- A toy drone holds its height by air pressure. Rotor gusts and sunlight on the pressure chip make it bob; this piece has to shield the chip and still let slow pressure changes through.
- Datum: the chip's centre on the board's top face. The chip lies within a 3 mm square and is at most 1 mm tall.
- A connector stands 3.3 mm from the datum on one side. Square to that, the board's edge is 5 mm away.
- Headroom above the board: 17 mm.
- Fitted by hand after the chip is soldered; nothing may get into the chip's port.
- 100,000 a year.

Open-cell foam slows a gust but lets the pressure even out, and it blocks light when it is thick enough. At 3 mm it leaves 2 mm over the chip.

The pad is 6 x 5 mm, so at least 1 mm of rim reaches the board all round the chip. Adhesive goes on that rim only, which keeps it off the port. The 5 mm dimension points toward the connector, which leaves 0.8 mm to it; the 6 mm one ends 2 mm inside the board's edge. Corners are rounded to 1 mm so that they don't lift when a finger presses the pad down.

A flat shape with one outline is cut from the roll on a steel-rule die. That needs no mould.

The part in build123d (millimetres):

```python
"""Barometer foam."""

from build123d import *

BAROMETER_FOAM = (6, 5, 3)
BAROMETER_FOAM_R = 1

with BuildPart() as foam:
    with BuildSketch():
        RectangleRounded(*BAROMETER_FOAM[:2], BAROMETER_FOAM_R)
    extrude(amount=BAROMETER_FOAM[2])

result = foam.part
```
